Upper half of a small water tank that slides forward into the back of a robot. It is welded to a lower half along the plane Z 0. X right, Y forward from the body's centre.

- Outline, the lower half's: from y −79.8 back, |x| 60.3 to 100; from y −91.5, out to 124; from y −110, widening to radius 174; behind a fan housing, from y −146, right across. Walls 2.2, locating step 1.1 deep inside a rim 1 mm wide.
- Roof of the bay: Z 20.9. Nothing may catch on it.
- Volume above the weld: 150 ml or more.
- Fill plug at (88, −119): soft stopper for a 14 mm hole; head 20 across and 1.8 thick, with a pull tab 19 ahead and a tether pin for a 3 mm hole 18 behind.
- Catch: a spring leaf 12 wide presses down at x −80. With the tank home its lowest bend is at y −121.5, and its tail rises behind that.
- Sensor: needs a 6 × 3 magnet at (−92, −90).
- Level visible. 300,000 a year.

Everything on top has to pass under the roof, so the top face is at 20.3, 0.6 mm below it, and the plug, magnet and catch all lie in hollows. The plug's is 2 mm deep for a 1.8 mm head, and a deeper scoop under its tab lets a fingertip lift it.

At the front edge a ramp, 4.4 long and 1.6 deep, lifts the spring leaf as the tank slides in. The leaf then drops into a notch 1.3 deep near y −121, whose sloped sides let a firm pull free it again. Both are 14 mm wide, which leaves the leaf 1 mm a side.

Under each hollow the wall goes down with it, so the shell stays watertight; it is thinnest, about 1.35 mm, beside the catch's notch, and about 1.4 mm under the ramp. About 9,900 mm² by 18 mm, less the hollows, gives some 170 ml.

It is smoked PC, like a tank that must be seen through and welded. A tongue, 1 mm deep, enters the lower half's step. A flat weld face outside it wouldn't give a sure watertight ultrasonic weld, so an energy director runs all round that face: a sharp ridge 0.5 mm high and 0.6 mm wide, its middle 0.5 mm in from the outline, where it meets the middle of the lower half's rim. The polished two-plate mould needs no slides.

The part in FreeCAD (millimetres):

```python
"""Tank top. Here Z is measured from the floor: the weld plane, Z 0 in the brief, is at 24.1."""

import math

import FreeCAD as App
import Part
from FreeCAD import Vector

THIN = 1.8
DRAFT = 1.0
RIB_DRAFT = 0.6
TUB_REAR = -79
TONGUE_X, TONGUE_CORNER, TONGUE_END = 59.5, -127, -145.5
MAGNET = (6, 3)
TANK_MAGNET = (-92, -90)
TANK_R = 174
TANK_X = 124
TANK_GAP = 0.8
Z_WELD = 24.1
Z_TANK_TOP = 44.4
TANK_WALL = 2.2
EAR_X = 100
EAR_REAR = -91.5
TANK_SHOULDER = -110
WELD_STEP = 1  # locates the tank's halves for welding
WELD_RIDGE = (0.6, 0.5)  # the energy director's width and height
FILL = (88, -119)
PLUG_TAB, PLUG_TETHER, SCOOP = 19, 18, (18, 19, 7)  # from the plug's middle; the hollow under its tab
CATCH = (-80, -86)
CATCH_L = 35.5
CATCH_W = 12
FAR = 200


def sin(angle):
    return math.sin(math.radians(angle))


def cos(angle):
    return math.cos(math.radians(angle))


def tan(angle):
    return math.tan(math.radians(angle))


def polar(r, angle, about=(0, 0)):
    return about[0] + r * cos(angle), about[1] + r * sin(angle)


TANK_FRONT = TUB_REAR - TANK_GAP


def outline(z, segments):
    """A closed wire at height z: two points make a line, three an arc."""
    edges = []
    for segment in segments:
        points = [Vector(x, y, z) for x, y in segment]
        curve = Part.Arc(*points) if len(points) == 3 else Part.LineSegment(*points)
        edges.append(curve.toShape())
    return Part.Wire(edges)


def disc(r, start, end, at=(0, 0), lean=0):
    """A round prism of radius r at start, smaller by lean at end."""
    base, along = Vector(at[0], at[1], start), Vector(0, 0, end - start)
    if lean:
        return Part.makeCone(r, r - lean, abs(end - start), base, along)
    return Part.makeCylinder(r, abs(end - start), base, along)


def oblong(size, at, r, start, end, grow=0, draft=DRAFT):
    """A block with rounded corners. Its sides lean in by the draft towards end."""
    wires = []
    for z, by in ((start, grow), (end, grow - abs(end - start) * tan(draft))):
        points = []
        for k, (i, j) in enumerate(((1, 1), (-1, 1), (-1, -1), (1, -1))):
            middle = (at[0] + i * (size[0] / 2 - r), at[1] + j * (size[1] / 2 - r))
            points += [polar(r + by, 90 * k + turn, middle) for turn in (0, 45, 90)]
        segments = []
        for k in (0, 3, 6, 9):
            segments += [points[k:k + 3], [points[k + 2], points[(k + 3) % 12]]]
        wires.append(outline(z, segments))
    return Part.makeLoft(wires, True, True)


# the tongue's end is an arc, joined to its sides by rounds of 14
TONGUE_SAG = TONGUE_CORNER - TONGUE_END
TONGUE_R = (TONGUE_X ** 2 + TONGUE_SAG ** 2) / (2 * TONGUE_SAG)
TONGUE_Y = TONGUE_END + TONGUE_R
BEND = (TONGUE_X - 14, TONGUE_Y - math.sqrt((TONGUE_R - 14) ** 2 - (TONGUE_X - 14) ** 2))
BEND_TURN = math.degrees(math.atan2(BEND[1] - TONGUE_Y, BEND[0]))
MOUTH = (TONGUE_X + 3.6, TUB_REAR - 3.6)


def tank_reach(grow, z):
    """All that lies behind the tank's front and between its sides, less the robot's fan housing, which the tank reaches round."""
    gap = TANK_GAP - grow
    right = [polar(14 + gap, turn, BEND) for turn in (BEND_TURN, BEND_TURN / 2, 0)]
    right += [polar(3.6 - gap, turn, MOUTH) for turn in (180, 135, 90)]
    right += [
        (EAR_X + grow, TANK_FRONT + grow),
        (EAR_X + grow, EAR_REAR + grow),
        (TANK_X + grow, EAR_REAR + grow),
        (TANK_X + grow, TANK_SHOULDER + grow / 3),
        (TANK_X + grow + 12, TANK_SHOULDER + grow / 3 - 16),
        (TANK_X + grow + 12, -FAR),
    ]
    half = [right[0:3], right[2:4], right[3:6]] + [right[k:k + 2] for k in range(5, len(right) - 1)]
    other = [[(-x, y) for x, y in segment[::-1]] for segment in half[::-1]]
    rear = [right[-1], (-right[-1][0], -FAR)]
    tongue = [(-right[0][0], right[0][1]), (0, TONGUE_END - gap), right[0]]
    return outline(z, half + [rear] + other + [tongue])


def tank(grow, start, end, draft=DRAFT):
    """The tank's plan drawn out from start, with its sides leaning in by the draft towards end."""
    lean = abs(end - start) * tan(draft)
    reach = Part.makeLoft([tank_reach(grow, start), tank_reach(grow - lean, end)], True, True)
    return reach.common(disc(TANK_R + grow, start, end, lean=lean))


def plug(grow, depth):
    """The plug's head, with its pull tab ahead and its tether behind."""
    x, y = FILL
    z = Z_TANK_TOP - depth
    tab, tether = 6 + grow, 2 + grow
    tip = y + PLUG_TAB - 6
    grip = Part.Face(outline(z, [
        [(x - tab, y), (x + tab, y)],
        [(x + tab, y), (x + tab, tip)],
        [(x + tab, tip), (x, tip + tab), (x - tab, tip)],
        [(x - tab, tip), (x - tab, y)],
    ])).extrude(Vector(0, 0, depth))
    strap = Part.makeBox(2 * tether, PLUG_TETHER, depth, Vector(x - tether, y - PLUG_TETHER, z))
    knob = disc(3.5 + grow, z, Z_TANK_TOP, (x, y - PLUG_TETHER))
    return disc(10 + grow, z, Z_TANK_TOP, FILL).multiFuse([grip, strap, knob]).removeSplitter()


def scoop(grow):
    return oblong(SCOOP[:2], (FILL[0], FILL[1] + PLUG_TAB + 3.5), 4, top, top - SCOOP[2] - grow, grow)


x, notch, top = CATCH[0], CATCH[1] - CATCH_L, Z_TANK_TOP

room = tank(-TANK_WALL, Z_WELD, top - TANK_WALL)
magnet_depth = MAGNET[1] + THIN
magnet_lean = magnet_depth * tan(RIB_DRAFT)
for tool in (
    plug(1 + THIN, 2 + THIN),
    scoop(THIN),
    oblong((CATCH_W + 4, 11), (x, notch - 1), 1, top, top - 1.2 - THIN, draft=0),
    disc((MAGNET[0] + 3.6) / 2 + magnet_lean, top, top - magnet_depth, TANK_MAGNET, magnet_lean),
):
    room = room.cut(tool)

p = tank(0, Z_WELD, top).cut(room)
step = tank(-WELD_STEP - 0.1, Z_WELD, Z_WELD - WELD_STEP, 0).cut(tank(-TANK_WALL, Z_WELD, Z_WELD - WELD_STEP, 0))
p = p.fuse(step)
# the energy director melts onto the middle of the lower half's rim
(width, height), middle = WELD_RIDGE, WELD_STEP / 2
ridge = tank(width / 2 - middle, Z_WELD, Z_WELD - height, 30).cut(tank(-width / 2 - middle, Z_WELD, Z_WELD - height, -30))
p = p.fuse(ridge).removeSplitter()

# a ramp on the front edge lifts the catch, which then drops into its notch
ramp = [(TANK_FRONT - 4.4, top), (TANK_FRONT, top - 1.6), (TANK_FRONT, top)]
pocket = [(notch - 4.5, top), (notch - 1.3, top - 1.3), (notch + 0.7, top - 1.3), (notch + 2, top)]
catch = []
for profile in (ramp, pocket):
    points = [Vector(x - CATCH_W / 2 - 1, y, z) for y, z in profile]
    catch.append(Part.Face(Part.makePolygon(points + points[:1])).extrude(Vector(CATCH_W + 2, 0, 0)))

for tool in [
    plug(1, 2),
    scoop(0),
    disc(14 / 2, top, Z_WELD, FILL),
    disc(3 / 2, top, Z_WELD, (FILL[0], FILL[1] - PLUG_TETHER)),
    disc((MAGNET[0] + 0.1) / 2, top, top - MAGNET[1], TANK_MAGNET),
] + catch:
    p = p.cut(tool)

result = p.removeSplitter()
Part.show(result)
```
